A motor drives a hollow shaft in a robot's forearm by belt, at equal speed. Design the pulley on the shaft's rear end; we need 200 a year.

Datum is that end, plus going forward along the shaft. The shaft is 17 mm outside with a 2 mm wall, and has a 2 × 2 × 10 key centred at +6.5 mm. The belt is HTD 5M, 9 mm wide, centred at −2.75 mm, and needs 28 teeth. The motor's pulley already guards its rear edge. The next pulley begins at +14 mm.

An 8 mm shaft comes out through the middle. Its 8 × 19 × 6 bearing lies between −8 and −2 mm, sits in your part, and needs 0.5 mm to slide. Speed reaches 5,400 rpm and torque 0.7 Nm. The pulley must come off with a hex key from the side.

The pulley has to do three things within 22 mm: carry the belt, grip the tube and house the inner shaft's bearing. I put the bearing inside the toothed part and the grip in a hub beside it.

The blank is turned from 7075-T6, which is light and strong enough for small teeth; the belt pulls only 0.7 / 0.0223 = 31 N. Then 28 grooves are milled over a face of 10.5 mm. One rim, 50 mm across, guards the forward edge, since the motor's pulley guards the other. The open rear end lets the cutter run out, but a solid rim wouldn't. Even a 3.1 mm ball-nosed cutter would leave the grooves' last 1.6 mm round, and the belt runs to 0.75 mm from the rim. So the rim is a separate ring of the same alloy, 50 mm outside, 34.1 mm inside and 1.5 mm thick, with its edges broken by 0.3 mm. It is a plain turned piece, and the program draws the pulley without it. It is bonded over the hub with retaining compound, against the teeth, once the grooves are milled right through. Their floors lie 2.5 mm above the hub, so the cutter clears it.

The bearing's seat is 19.05 mm wide and 6.5 mm deep, so the bearing's outer ring can slide. A 1.5 mm web behind it stops the tube's end. The 34 mm hub covers 13 mm of tube, 1 mm short of the next pulley. It has a broached keyway for the torque and an M5 set screw at a right angle to it.

CAD program (CadQuery, mm):

```python
"""Inner tube pulley, without the ring that is bonded on as its rim. z = 0 is the open rear end of its teeth, 8 mm behind the tube's end that the brief measures from; +z goes forward."""

import math
import cadquery as cq

LEAD_IN = 0.5
BORE_LEAD_IN = 0.3
BOND = 0.05  # play of a round seat that is filled with retaining compound


def polar(radius, angle):
    return radius * math.cos(math.radians(angle)), radius * math.sin(math.radians(angle))


def mirrored(spots):
    """The same spots, seen from the other side."""
    return [(x, -y) for x, y in spots]


SEAT_R = (19 + BOND) / 2  # 698 bearing; a locating outer ring is bonded, as warm aluminium lets go of a press fit
BELT_PITCH, BELT_LAND = 5, 0.57  # HTD 5M; land from the cords
ROOT_R, GROOVE_DEPTH, TIP_R = 1.56, 2.16, 0.48
GROOVE_FLARE = 7
TEETH, FACE = 28, 10.5
WHEEL_R = round(TEETH * BELT_PITCH / (2 * math.pi) - BELT_LAND, 2)  # over its teeth
PULLEY_LENGTH, PULLEY_SCREW, PULLEY_WEB = 21, 16.5, 8  # from the open end of the teeth
HUB_R, WEB_R, BORE_R = 17, 7.5, 17 / 2
SCREW_THREAD = 5
KEY_WIDTH, KEY_REACH = 2, BORE_R + 1
FLOAT = 0.5  # a shaft's other bearings have at least so much room to slide, and the warm forearm grows 0.25
SEAT_FLOOR = 6 + FLOAT


def groove_side():
    """One side of a groove on the x axis: both ends of its flank, and the middle and end of its tip radius, where it meets the wheel's outside."""
    centre = cq.Vector(WHEEL_R - GROOVE_DEPTH + ROOT_R, 0)
    along, square = cq.Vector(*polar(1, GROOVE_FLARE)), cq.Vector(*polar(1, GROOVE_FLARE + 90))
    aside = centre.dot(square) + ROOT_R + TIP_R
    tip_centre = square * aside + along * math.sqrt((WHEEL_R - TIP_R) ** 2 - aside ** 2)
    outward = tip_centre.normalized()
    points = (
        centre + square * ROOT_R,
        tip_centre - square * TIP_R,
        tip_centre + (outward - square).normalized() * TIP_R,
        outward * WHEEL_R,
    )
    return [(p.x, p.y) for p in points]


# Outside and bore of the turned piece with their lead-ins
outside = [
    (WHEEL_R - LEAD_IN, 0),
    (WHEEL_R, LEAD_IN),
    (WHEEL_R, FACE - LEAD_IN),
    (WHEEL_R - LEAD_IN, FACE),
    (HUB_R, FACE),
    (HUB_R, PULLEY_LENGTH - LEAD_IN),
    (HUB_R - LEAD_IN, PULLEY_LENGTH),
]
inside = [
    (SEAT_R + BORE_LEAD_IN, 0),
    (SEAT_R, BORE_LEAD_IN),
    (SEAT_R, SEAT_FLOOR),
    (WEB_R + BORE_LEAD_IN, SEAT_FLOOR),
    (WEB_R, SEAT_FLOOR + BORE_LEAD_IN),
    (WEB_R, PULLEY_WEB - BORE_LEAD_IN),
    (WEB_R + BORE_LEAD_IN, PULLEY_WEB),
    (BORE_R, PULLEY_WEB),
    (BORE_R, PULLEY_LENGTH - BORE_LEAD_IN),
    (BORE_R + BORE_LEAD_IN, PULLEY_LENGTH),
]
wheel = cq.Workplane("XZ").polyline(outside + inside[::-1]).close().revolve(360, (0, 0, 0), (0, 1, 0))

# Set screw hole, from the bore out through the +y side of the hub
screw_hole = cq.Workplane("XZ", origin=(0, 0, PULLEY_SCREW)).circle(SCREW_THREAD / 2).extrude(-(HUB_R + 1))
wheel = wheel.cut(screw_hole)

# Belt grooves
foot, top, tip_middle, tip = groove_side()
low_foot, low_top, low_tip_middle, low_tip = mirrored([foot, top, tip_middle, tip])
groove = (
    cq.Workplane("XY")
    .moveTo(*low_foot)
    .threePointArc((WHEEL_R - GROOVE_DEPTH, 0), foot)
    .lineTo(*top)
    .threePointArc(tip_middle, tip)
    .lineTo(WHEEL_R + 1, tip[1])
    .lineTo(WHEEL_R + 1, low_tip[1])
    .lineTo(*low_tip)
    .threePointArc(low_tip_middle, low_top)
    .close()
    .extrude(FACE)
)
for i in range(TEETH):
    wheel = wheel.cut(groove.rotate((0, 0, 0), (0, 0, 1), i * 360 / TEETH))

# Keyway
keyway = cq.Workplane("XY").box(KEY_REACH, KEY_WIDTH, 100, centered=(False, True, True))

result = wheel.cut(keyway)
```
